Between the front and rear wheels, each side of a rover has a hollow box below the deck's edge. This part is the box's outer skin; 120 a year, and one shape must serve both sides.

Coordinates: x outward from the middle, y along from mid-wheelbase, z from the ground.

- The removable deck's edge is at x = 283, top face z = 515. Leave a gap of at least 2 mm.
- Two 3 mm end sheets close the box. Their outer faces lie on y = ±(133.9 - 0.416x + 0.374z), and the skin fits between them.
- A thin floor closes the box with its top at z = 427; the skin must reach below it.
- The tyres' outer faces are at x = 485. Stay at least 25 mm inside them, so that rubber touches a wall first.
- It brushes hedges and posts, in all weathers. The box is welded and then painted.

Hedges and posts call for a skin that takes knocks and welds easily to its 3 mm ends, so it is 3 mm S235 as well, cut by laser and bent once.

The upper face starts 2.5 mm outside the deck's edge, at z = 513, and falls to a ridge at x = 415, z = 451. There the sheet turns by about 83 degrees and runs down and slightly inward to z = 400. The ridge stays 70 mm inside the tyres' outer faces, and the single bend stiffens the panel along its length.

Both ends are cut to the inner faces of the end sheets, so the skin drops between them and the seams lie at the corners. It is symmetrical front to rear; turned half round, it fits the other side.

The lower edge has two arched notches, 22 mm deep. They stop at z = 422, below the box's floor, so they do not open it.

The part in CadQuery (millimetres):

```python
"""Sponson."""

import math
import cadquery as cq

SKIN_T = 3
SEAM = 2
DECK_HALF = 283
SPONSON_TOP, SPONSON_RIDGE, SPONSON_FOOT = (DECK_HALF + SEAM + 0.5, 207, 513), (415, 130, 451), (398, 118, 400)
SPONSON_NOTCH_Y, SPONSON_NOTCH_Z, SPONSON_NOTCH_R = (28, 52, 88, 108), 422, 30  # two arched notches in the lower edge
BEND_R = 2 * SKIN_T  # outside of the bend

TOP, RIDGE, FOOT = (cq.Vector(*p) for p in (SPONSON_TOP, SPONSON_RIDGE, SPONSON_FOOT))
SPONSON_END = (RIDGE - TOP).cross(FOOT - TOP).normalized()  # outward normal of the end at +y

# the outer faces of the two facets, with the ridge as local x and local y pointing up the slope
ridge = (RIDGE.x, 0, RIDGE.z)
top_plane = cq.Plane(origin=ridge, xDir=(0, 1, 0), normal=(TOP.z - RIDGE.z, 0, RIDGE.x - TOP.x))
side_plane = cq.Plane(origin=ridge, xDir=(0, 1, 0), normal=(RIDGE.z - FOOT.z, 0, FOOT.x - RIDGE.x))


def half_width(plane, v):
    """Half the width of a facet at height v, with its full thickness between the inner faces of the ends."""
    depth = max(-SKIN_T * plane.zDir.dot(SPONSON_END), 0)
    return ((TOP - plane.toWorldCoords((0, v, 0))).dot(SPONSON_END) - SKIN_T - depth) / SPONSON_END.y


def side_height(z):
    return (z - RIDGE.z) / side_plane.yDir.z


set_back = BEND_R * math.tan(top_plane.zDir.getAngle(side_plane.zDir) / 2)

# top facet
top_edge = top_plane.toLocalCoords(TOP).y
top_bend_w, top_edge_w = half_width(top_plane, set_back), half_width(top_plane, top_edge)
top = (
    cq.Workplane(top_plane)
    .polyline([(-top_bend_w, set_back), (top_bend_w, set_back), (top_edge_w, top_edge), (-top_edge_w, top_edge)])
    .close()
    .extrude(-SKIN_T)
)

# side facet, with the notches in its lower edge
foot = side_height(SPONSON_FOOT[2])
side_bend_w, foot_w = half_width(side_plane, -set_back), half_width(side_plane, foot)
notch_top = side_height(SPONSON_NOTCH_Z)
notch = list(zip(SPONSON_NOTCH_Y, (foot, notch_top, notch_top, foot)))
side = (
    cq.Workplane(side_plane)
    .polyline([
        (-side_bend_w, -set_back),
        (-foot_w, foot),
        *[(-y, v) for y, v in reversed(notch)],
        *notch,
        (foot_w, foot),
        (side_bend_w, -set_back),
    ])
    .close()
    .extrude(-SKIN_T)
    .edges()
    .filter(lambda e: abs(e.Center().z - SPONSON_NOTCH_Z) < 1 and abs(e.Length() - SKIN_T) < 0.01)
    .fillet(SPONSON_NOTCH_R)
)

# bend between them
hinge = top_plane.toWorldCoords((0, set_back, -BEND_R))
middle = (top_plane.zDir + side_plane.zDir).normalized()
section = [
    top_plane.toWorldCoords((0, set_back, 0)),
    hinge + middle * BEND_R,
    side_plane.toWorldCoords((0, -set_back, 0)),
    side_plane.toWorldCoords((0, -set_back, -SKIN_T)),
    hinge + middle * (BEND_R - SKIN_T),
    top_plane.toWorldCoords((0, set_back, -SKIN_T)),
]
a, b, c, d, e, f = [(p.x, p.z) for p in section]
bend = (
    cq.Workplane("XZ")
    .moveTo(*a)
    .threePointArc(b, c)
    .lineTo(*d)
    .threePointArc(e, f)
    .close()
    .extrude(min(top_bend_w, side_bend_w), both=True)
)

result = top.union(bend).union(side)
```
